This hub takes torque from a steel planet carrier and gives it to a robot's limb: 120 Nm at peak, 2,000 N sideways. Heights are z from the joint's mounting face, positive toward the limb.

- In front, at z 7: a 75 mm flange; sixteen limb screws M3 at radius 34.5 from 11.25°, reaching 4.5 mm in; four M3 at radius 34 from 0°, reaching 1.5; two 6 mm dowels, radius 27 at 22.5° and radius 23 at 202.5°, reaching −0.5.
- Centre: a 29 mm sleeve, pressed in down to −4.5.
- Round it: a lip seal for a 73 mm shaft, −3.7 to 1.8, in a fixed ring of 80 mm bore that ends at z 0.
- Behind: the output bearing's inner ring, 70 mm bore, front face −4.5; the carrier's face at −9.5, inside a 66 mm rim; four 8 mm pins at radius 21.6 from 0°, reaching −4; four M4 screws at radius 24.5 from 45°, reaching −2.7; a 21 mm ball bearing, front face −7.5, to be held back by its outer ring. The 12 mm shaft in it turns and ends at −5.2; its circlip goes on from the front, and the lugs sweep 17.7 mm from −7.5 to −6.5.

Build 5,000 a year.

Four pins bring the torque, 120/(4 × 0.0216) = 1,390 N each. They are pressed into reamed holes, so the seam has no play when the torque reverses. With about 4.7 mm of full contact the aluminium sees 37 MPa, which 7075 carries easily. The holes are held to a position of 0.02 mm, because the same pins are also pressed into the carrier.

The piece is turned from bar. Seal land, bearing shoulder and the carrier's face are cut in one chucking, and the land should be hard anodised, since the lip would wear plain aluminium.

The limb's threads stop 4.5 mm deep, at z 2.5. Below z 2 the outside drops to the 73 mm land, and only 0.5 mm would remain beside a thread. Two curved hollows, 5 mm deep, lighten the front between the dowels. A lip of 19.2 mm bore holds the ball bearing.

CAD program (build123d, mm):

```python
"""Output hub. It is pressed on the four planet pins, which bring it the torque, and has the threads for the limb's screws."""

import math
from build123d import *

GAP_D = 80
FLANGE_D = 75
COLLAR_Z = 2
FLANGE_SEAM_Z = 7
EDGE = 0.3
FLANGE_HOLES = 16
FLANGE_HOLE_R = 34.5
SCREWS = 4
FLANGE_SCREW_R = 34
THREAD = {2: (0.4, 2.2), 2.5: (0.45, 2.7), 3: (0.5, 3.4), 4: (0.7, 4.5)}
HUB_THREAD = 6.5
CARRIER_THREAD = 8.5
LIMB_THREAD = 4.5  # depth in the output hub, behind the flange's holes
MODULE_2 = 0.8
SUN_2 = 24
PLANET_2 = 30
PLANETS_2 = 4
ORBIT_2 = MODULE_2 * (SUN_2 + PLANET_2) / 2
PIN_2_D = 8
PRESS = 0.03
OUTPUT_BEARING, OUTPUT_BEARING_Z = (70, 86, 8), -12.5
SUN_BEARING, SUN_BEARING_Z = (12, 21, 5), -12.5
OUTPUT_SEAL = (73, GAP_D, 3.5)
OUTPUT_BEARING_FRONT_Z = OUTPUT_BEARING_Z + OUTPUT_BEARING[2]
CARRIER_FRONT_Z = -9.5
HUB_SPIGOT_D = 58
HOLLOW_R = 24
HOLLOW_W = 11
HOLLOW_ARC = 120
HUB_HOLLOW = 5
POST_R = 24.5
PIN_2_Z = -4
DRIVE_DOWEL_D = 6
DRIVE_DOWEL_RADII = (27, 23)
DRIVE_DOWEL_ANGLE = 22.5
DRIVE_DOWEL_Z = -0.5
HEAD_D = 29
HEAD_REAR_Z = -4.5


def polar(radius, angle):
    return radius * math.cos(math.radians(angle)), radius * math.sin(math.radians(angle))


def circle_of(radius, count, start=0):
    return [polar(radius, start + k * 360 / count) for k in range(count)]


def broken(corners):
    """The (diameter, z) points of a turned section; a third number on a corner is its chamfer."""
    points = []
    for before, corner, after in zip(corners[-1:] + corners[:-1], corners, corners[1:] + corners[:1]):
        d, z, *size = corner
        for other in (before, after) if size else ():
            share = size[0] / math.hypot((other[0] - d) / 2, other[1] - z)
            points.append((d + (other[0] - d) * share, z + (other[1] - z) * share))
        if not size:
            points.append((d, z))
    return points


def section(corners):
    """The half section of a turned piece, to be revolved about z."""
    return Plane.XZ * Face(Wire.make_polygon([(d / 2, z) for d, z in broken(corners)]))


def holes(points, z, way, d, depth, mouth=0.2, thread=None):
    """Holes with a chamfered mouth, from the face at z along way (1 or -1). A blind thread has its tap drill beyond it."""
    corners = [(0, 0), (d + 2 * mouth, 0), (d, mouth), (d, depth)] if mouth else [(0, 0), (d, 0), (d, depth)]
    if thread:
        pitch = THREAD[d][0]
        d, depth = d - pitch, depth + 2 * pitch
        corners += [(d, corners[-1][1]), (d, depth)]
    corners.append((0, depth + d / 2 * math.tan(math.radians(20))))
    hole = Solid.revolve(section([(a, way * b) for a, b in corners]), 360, Axis.Z)
    return [Pos(x, y, z) * hole for x, y in points]


DOWEL_ROOM = 0.5
FLANGE_HOLES_AT = circle_of(FLANGE_HOLE_R, FLANGE_HOLES, 180 / FLANGE_HOLES)
FLANGE_SCREWS_AT = circle_of(FLANGE_SCREW_R, SCREWS)
DRIVE_DOWELS_AT = [polar(radius, DRIVE_DOWEL_ANGLE + 180 * k) for k, radius in enumerate(DRIVE_DOWEL_RADII)]
PINS_2_AT = circle_of(ORBIT_2, PLANETS_2)
POSTS_AT = circle_of(POST_R, PLANETS_2, 180 / PLANETS_2)
HUB_DOWEL_DEPTH, HUB_PIN_DEPTH = FLANGE_SEAM_Z - DRIVE_DOWEL_Z + DOWEL_ROOM, PIN_2_Z - CARRIER_FRONT_Z + DOWEL_ROOM


def hollows():
    """Two pockets between the dowels lighten the hub."""
    with BuildSketch() as pockets:
        for side in (90, 270):
            SlotArc(CenterArc((0, 0), HOLLOW_R, DRIVE_DOWEL_ANGLE + side - HOLLOW_ARC / 2, HOLLOW_ARC), HOLLOW_W)
    return pockets.sketch


SUN_BEARING_FRONT_Z = SUN_BEARING_Z + SUN_BEARING[2]
OUTPUT_HUB = [
    (HEAD_D, FLANGE_SEAM_Z, 0.7), (FLANGE_D, FLANGE_SEAM_Z, EDGE), (FLANGE_D, COLLAR_Z, 0.2), (OUTPUT_SEAL[0], COLLAR_Z),
    (OUTPUT_SEAL[0], OUTPUT_BEARING_FRONT_Z, EDGE), (HUB_SPIGOT_D, OUTPUT_BEARING_FRONT_Z), (HUB_SPIGOT_D, CARRIER_FRONT_Z, EDGE),
    (SUN_BEARING[1] + 0.4, CARRIER_FRONT_Z), (SUN_BEARING[1] + 0.4, SUN_BEARING_FRONT_Z),
    (SUN_BEARING[1] - 1.8, SUN_BEARING_FRONT_Z), (SUN_BEARING[1] - 1.8, HEAD_REAR_Z), (HEAD_D, HEAD_REAR_Z)]

with BuildPart() as hub:
    revolve(section(OUTPUT_HUB), Axis.Z)
    extrude(Pos(0, 0, FLANGE_SEAM_Z) * hollows(), HUB_HOLLOW, dir=(0, 0, -1), mode=Mode.SUBTRACT)
    add(holes(FLANGE_HOLES_AT, FLANGE_SEAM_Z, -1, 3, LIMB_THREAD, thread=True), mode=Mode.SUBTRACT)
    add(holes(FLANGE_SCREWS_AT, FLANGE_SEAM_Z, -1, 3, HUB_THREAD, thread=True), mode=Mode.SUBTRACT)
    add(holes(DRIVE_DOWELS_AT, FLANGE_SEAM_Z, -1, DRIVE_DOWEL_D, HUB_DOWEL_DEPTH), mode=Mode.SUBTRACT)
    add(holes(PINS_2_AT, CARRIER_FRONT_Z, 1, PIN_2_D - PRESS, HUB_PIN_DEPTH, EDGE), mode=Mode.SUBTRACT)
    add(holes(POSTS_AT, CARRIER_FRONT_Z, 1, 4, CARRIER_THREAD, thread=True), mode=Mode.SUBTRACT)

result = hub.part
```
